Design the grip at the end of a small hand crank, for a yarn winder used at the kitchen table. The user holds it with thumb and fingers while the crank goes round about once a second, so it must spin freely on its pin. Normal force is 5 N, and 25 N if the yarn snags.

Datum: the crank's shoulder, 10 mm across. From it stands a plastic pin 21.4 mm long, 8.25 mm in diameter at the root and 7.8 mm at the tip. A 3.9 mm pan-head screw with a 9 mm washer, 0.8 mm thick, goes into the pin's end; the head is 7.4 mm across and 3.2 mm high. The screw must not touch the fingers. 100,000 a year.

The grip is a lens in section, 27 × 17 mm and 26 mm long, so that the fingers find a flat side to hold. It is moulded in ABS.

The bore follows the pin's taper with 0.2 mm of clearance on the diameter and is 21.2 mm deep. The pin is slightly longer, so the washer seats on the pin and not on the knob, which keeps 0.2 mm of end play however hard the screw is driven. A recess 9.4 mm wide and 4.8 mm deep sinks washer and head 0.7 mm below the face.

A solid lens would sink as it cools. Two pockets from the back core it out, leaving 1.5 mm side walls at the mouth and a 2.5 mm face. The material above and below the bore stays about 4 mm thick and may still show a slight mark. Two 3.5 mm holes go through the face into the pockets.

The model, in OpenSCAD:

```openscad
// Knob.

$fn = 96;
ARC_FN = 180; // for the outline's large arcs
eps = 0.01;

RIB_DRAFT = 0.6;
PLAY = 0.2; // running fit on the crank's pin, on the diameter and along the axis; the pin is greased
KNOB_PIN = 7.8;
KNOB_L = 26;
KNOB_T = 17;
KNOB_ARC = 16;
KNOB_TIP = 3.3;
KNOB_HOLE = 3.5;
KNOB_HOLE_X = 9;
KNOB_FACE = 2.5;
RECESS_D = 9.4;
RECESS_H = 4.8;
TOP_INSET = 0.4;
TOP_R = 0.8;
TOP_STEPS = 8;

bore_l = KNOB_L - RECESS_H;

function draft(h) = h * tan(RIB_DRAFT);

// A moulded hole, down from z = 0, that narrows to d.
module core_pin(d, depth) {
    wide = d / 2 + draft(depth);
    rotate_extrude()
        polygon([[0, -depth], [d / 2, -depth], [wide, 0], [wide, eps], [0, eps]]);
}

// The knob's outline, so far inside it.
module lens(inset) {
    tip = max(KNOB_TIP - inset, 2.5);
    offset(r = tip)
        intersection_for(side = [-1, 1])
            translate([0, side * (KNOB_ARC - KNOB_T / 2)])
                circle(r = KNOB_ARC - inset - tip, $fn = ARC_FN);
}

// The tapered body, with its top edge rounded.
module body() {
    a = atan(TOP_INSET / KNOB_L);
    z0 = KNOB_L - TOP_R;
    inset0 = TOP_INSET * z0 / KNOB_L + TOP_R / cos(a);
    hull() {
        linear_extrude(eps) lens(0);
        for (i = [0:TOP_STEPS]) {
            t = a + (90 - a) * i / TOP_STEPS;
            translate([0, 0, z0 + TOP_R * sin(t) - eps])
                linear_extrude(eps)
                    offset(delta = TOP_R * cos(t) - inset0) lens(0);
        }
    }
}

// Both pockets, around the bore's wall and the rib across it.
module core() {
    h = KNOB_L - KNOB_FACE;
    wall_r = RECESS_D / 2 + 1.2;
    low = KNOB_PIN / 2 - draft(1);
    high = KNOB_PIN / 2 + draft(h + 1);
    difference() {
        hull() {
            translate([0, 0, -eps]) linear_extrude(eps) lens(1.5);
            translate([0, 0, h - eps])
                linear_extrude(eps) offset(delta = -draft(h)) lens(1.5);
        }
        translate([0, 0, -1])
            cylinder(h = h + 2, r1 = wall_r - draft(1), r2 = wall_r + draft(h + 1));
        rotate([90, 0, 0])
            linear_extrude(KNOB_T, center = true)
                polygon([[-low, -1], [low, -1], [high, h + 1], [-high, h + 1]]);
    }
}

difference() {
    body();

    // cored from the back
    core();

    rotate([0, 180, 0]) core_pin(KNOB_PIN + PLAY, bore_l + eps);
    translate([0, 0, KNOB_L]) core_pin(RECESS_D, RECESS_H);

    // the two holes through the face run out into the cored pockets; no screw goes in them
    for (x = [-KNOB_HOLE_X, KNOB_HOLE_X])
        translate([x, 0, KNOB_L - 2 * KNOB_FACE])
            cylinder(h = 2 * KNOB_FACE + eps, d = KNOB_HOLE);
}
```
